For the front edge of a truck's overhead guard we need a cross member, 200 a year. It's welded between two side bars whose inner faces are 986 mm apart; they are 55 mm deep. A cover plate lies on top and is welded to it.

Seven slats meet its rear face at 142 mm pitch, the middle one on the centreline. Each is 10 mm thick and 40 mm deep there, with its top level with the side bars' top. Falling goods land on the slats. For sizing ahead of the drop test, put 5 kN at mid-span and treat the ends as simply supported. The driver looks up past this member to the forks, so don't make it deeper than the side bars.

The job is to carry slat loads across 986 mm within 55 mm of depth. A flat bar on edge does that and gives the slats a plain face to weld to, so it is laser-cut from 10 mm S355 and painted with the roof.

5 kN at mid-span gives 5,000 x 986 / 4 = 1.23 kNm. A 55 x 10 mm section has a modulus of 5,040 mm³, so it sees 244 MPa against a yield of 355. At 8 mm thick the same load would give 306 MPa, too close for a part that also takes impact. The cover plate adds strength that I don't count.

The full 55 mm depth leaves 15 mm under the slats, enough for a weld along their lower edges. The piece has no holes: everything that meets it is welded.

The model, in build123d:

```python
"""Roof front. x runs to the truck's left from its centreline, y up from the floor (the side bars' top is at 2296), z forward from the face that the slats meet."""

import math
from build123d import *

POST_Y = 508
ROOF_Z = 2296
ROOF_BAR_T = 10
ROOF_BAR_H = 55
ROOF_FRAME_T = 15
ROOF_Y = POST_Y - ROOF_FRAME_T  # inner face of a side bar


def course(points, closed=False):
    """A wire through the corners (u, v[, radius]), with an arc at each one that has a radius."""
    edges, first, last = [], None, None
    for k, p in enumerate(points):
        start = end = here = Vector(p[:2])
        if len(p) > 2:
            a, b = ((Vector(q[:2]) - here).normalized() for q in (points[k - 1], points[(k + 1) % len(points)]))
            reach = p[2] / math.tan(math.radians(a.get_angle(b)) / 2)
            start, end = here + a * reach, here + b * reach
        if k and (start - last).length > 1e-6:
            edges.append(Edge.make_line(last, start))
        if len(p) > 2:
            edges.append(Edge.make_tangent_arc(start, -a, end))
        first, last = first if k else start, end
    if closed and (first - last).length > 1e-6:
        edges.append(Edge.make_line(last, first))
    return Wire(edges)


def area(points):
    clockwise = sum(p[0] * q[1] - p[1] * q[0] for p, q in zip(points, points[1:] + points[:1])) < 0
    return Face(course(points[::-1] if clockwise else points, True))


def outline(points, mode=Mode.ADD):
    add(area(points), mode=mode)


def box(u0, u1, v0, v1, radius=0):
    """Corners of a rectangle, clockwise."""
    return [(u, v, radius)[: 3 if radius else 2] for u, v in ((u0, v0), (u0, v1), (u1, v1), (u1, v0))]


with BuildPart() as p:
    with BuildSketch():
        outline(box(-ROOF_Y, ROOF_Y, ROOF_Z - ROOF_BAR_H, ROOF_Z))
    extrude(amount=ROOF_BAR_T)

result = p.part
```
